The middle one of three concentric shafts carries a wrist drive along a robot's forearm, 27 Nm at peak and 2,320 rpm. Take the front face of its drive wheel as zero. The wheel is 16 mm wide, and nothing may stick out behind it. In front of it the shaft runs in a needle bearing of 30 mm bore, from -16 to -4 mm, with a seal's lip from -20 to -16. A thrust bearing from -3.9 to 0 holds the wheel from the front, and another runs on the shaft's rear end. A second seal runs on the shaft from -967 to -960. At the far end it plugs into a socket with its mouth at -983 and its floor at -1023.5 mm, and must float there. Wheel and socket have 0.5 mm module splines for a 30 mm shaft, 58 teeth. Round it is a tube of 36 mm bore. A 17 mm shaft passes through it and needs a 17 x 23 x 12 needle cup at each end, with a 4 mm seal at the rear. Twenty a year, in grease at both ends.

Needles run directly on the outside, so the surface must be hard and ground: 16MnCr5 tube, 32 x 22 mm, sawn, turned, hobbed, case-hardened, straightened and ground to 29.995 mm. The bore clears the inner shaft by 2.5 mm all round. At 1038 mm long the tube's first whirl is near 4,600 rpm, twice its speed.

The front spline is 36 mm long and the end stops 1.5 mm short of the socket's floor, which takes up lengths and warmth. The rear spline is 10 mm long, under the wheel. A relief 1.25 mm deep beside each lets the hob run out, and the wheel stops on a cone in front of its spline.

Both ends are bored to 22.98 mm for the needle cups, deeper at the rear for the seal. The thinnest wall, 2.3 mm, is at the rear relief: 27 Nm makes 13 MPa there.

CAD program (FreeCAD, mm):

```python
"""A5 shaft, the middle one; A4 is the tube round it, A6 the shaft inside. z runs to the rear, and the wheel's front face is at z = 136."""

import math
import FreeCAD as App
import Part
from FreeCAD import Vector

WHEEL_W = 16
WHEEL_X = 136
SHAFT = (30, 22, -886, 152)  # outside, bore, front end, rear end
SPLINE_MODULE = 0.5
SPLINE_L = 36
RELIEF_L, RELIEF_DEPTH = 6, 1.25  # beside each spline, for the hob
RACE_FIT = 0.005
NEEDLES = (17, 23, 12)  # HK1712: bore, outside, width
SEAL = (17, 23, 4)  # DIN 3760: shaft, seat, width


def round_body(profile):
    """A profile of (radius, height) corners, revolved about z."""
    points = [Vector(0, radius, z) for radius, z in profile]
    face = Part.Face(Part.makePolygon(points + points[:1]))
    return face.revolve(Vector(0, 0, 0), Vector(0, 0, 1), 360)


def gear_outline(module, teeth):
    """Involute teeth of 20 degrees, one of them centred on +x."""
    pitch_r, backlash = module * teeth / 2, 0.05 * module
    base_r, root_r, tip_r = pitch_r * math.cos(math.radians(20)), pitch_r - 1.25 * module, pitch_r + module
    mid_r = (root_r + tip_r) / 2

    def involute(r):
        a = math.acos(base_r / r)
        return math.tan(a) - a

    def half(r):
        return (math.pi * module / 2 - backlash) / 2 / pitch_r + involute(pitch_r) - involute(r)

    def point(r, a):
        return Vector(r * math.cos(a), r * math.sin(a), 0)

    edges, step = [], 2 * math.pi / teeth
    for k in range(teeth):
        a = k * step
        for arc in (
            [point(r, a - half(r)) for r in (root_r, mid_r, tip_r)],
            [point(tip_r, a + side * half(tip_r)) for side in (-1, 0, 1)],
            [point(r, a + half(r)) for r in (tip_r, mid_r, root_r)],
            [point(root_r, a + half(root_r)), point(root_r, a + step / 2), point(root_r, a + step - half(root_r))],
        ):
            edges.append(Part.Arc(*arc).toShape())
    return Part.Face(Part.Wire(edges))


def spline_teeth(shaft):
    return round(shaft / SPLINE_MODULE) - 2


outside, bore, front, rear = SHAFT

# From, to: at the front end, and under the wheel.
splines = [(front, front + SPLINE_L), (WHEEL_X + RELIEF_L, WHEEL_X + WHEEL_W)]

# The outside, from the front. The wheel stops on the cone before its spline's relief.
r, neck = (outside - RACE_FIT) / 2, outside / 2 - RELIEF_DEPTH
spline_end, seat = splines[0][1], splines[1][0]
lead_in = [
    (r - 0.5, front),
    (r, front + 0.5),
    (r, spline_end - RELIEF_DEPTH),
    (neck, spline_end),
    (neck, spline_end + RELIEF_L),
    (r, spline_end + RELIEF_L + RELIEF_DEPTH),
]
wheel = [
    (r, WHEEL_X - 0.5),
    (neck, WHEEL_X - 0.5 + RELIEF_DEPTH),
    (neck, seat),
    (r, seat + RELIEF_DEPTH),
    (r, rear - 0.5),
    (r - 0.5, rear),
]
part = round_body([(bore / 2, front), *lead_in, *wheel, (bore / 2, rear)])

# Needle seats; the rear one holds a seal too. The slim A6 shaft is borne at both ends of the A5 tube, or it would whirl below its 2170 rpm.
_, needle_outside, width = NEEDLES
for start, end in [(rear - width - SEAL[2], rear), (front, front + width)]:
    part = part.cut(Part.makeCylinder((needle_outside - 0.02) / 2, end - start, Vector(0, 0, start)))

gear = gear_outline(SPLINE_MODULE, spline_teeth(outside))
for start, end in splines:
    teeth = gear.translated(Vector(0, 0, start)).extrude(Vector(0, 0, end - start))
    gaps = Part.makeCylinder(outside / 2 + 1, end - start, Vector(0, 0, start)).cut(teeth)
    part = part.cut(gaps)

result = part
Part.show(result)
```
